Each foot of a small walking toy rolls sideways about its ankle. A servo drives the front end of that axis; this part supports the rear end. Distances are taken from the ankle axis, and rearward from the leg's rear face.

- Leg: an ABS journal, 5 mm across, stands out 2.6 mm; the last 0.3 mm is chamfered.
- Foot: an open-topped slot in ABS, 9.04 mm wide at its floor and 9.2 near the top. The floor is 4.5 mm below the axis, and a ledge closes it 4.6 mm above.
- The shoe's wall is 2.9 mm behind the leg's face.
- The part must not turn in the foot.
- Load 16 N across the axis; motion ±28°, dry, indoors.
- Two per toy, 100,000 a year.

The journal is ABS and so is the foot. ABS rubbing dry on ABS wears and squeaks, so a separate acetal bush goes between them.

A 9 × 9 square fills the slot and cannot turn in it; the ledge above keeps it down, so it needs no fastening. It is 2.6 thick, which leaves 0.3 of end play in the 2.9 available. The bore is 5.25, a running clearance of 0.25. About 2.1 of the journal bears in it, so 16 N gives 16 / (5 × 2.1) = 1.5 MPa, low for acetal.

The bush is moulded, with one pin forming the whole bore, so no parting line crosses the running face. One corner is cut by a flat 2.8 wide for the gate. Its stub then stays within the square's outline and cannot hold the bush off its seat.

The part in build123d (millimetres):

```python
"""Ankle bush. Z is the ankle axis and points to the rear; z = 0 is the bush's front face, 0.2 mm behind the leg's rear face."""

from build123d import *

HUB_SQUARE = 9
HUB_NECK = 3.4
HUB_L = 6
GATE_FLAT = 2.8  # across the corner cut off for the gate, whose stub stays within the square
RUN = 0.25
STUB_D = 5
HUB_HEAD = HUB_L - HUB_NECK


def hub_square(flat=0.0):
    with BuildSketch() as square:
        RectangleRounded(HUB_SQUARE, HUB_SQUARE, 0.8)
        if flat:
            with Locations((-HUB_SQUARE / 2, -HUB_SQUARE / 2)):
                Rectangle(flat, flat, rotation=45, mode=Mode.SUBTRACT)
    return square.sketch


with BuildPart() as bush:
    with BuildSketch():
        add(hub_square(GATE_FLAT))
        Circle((STUB_D + RUN) / 2, mode=Mode.SUBTRACT)
    extrude(amount=HUB_HEAD)

result = bush.part
```
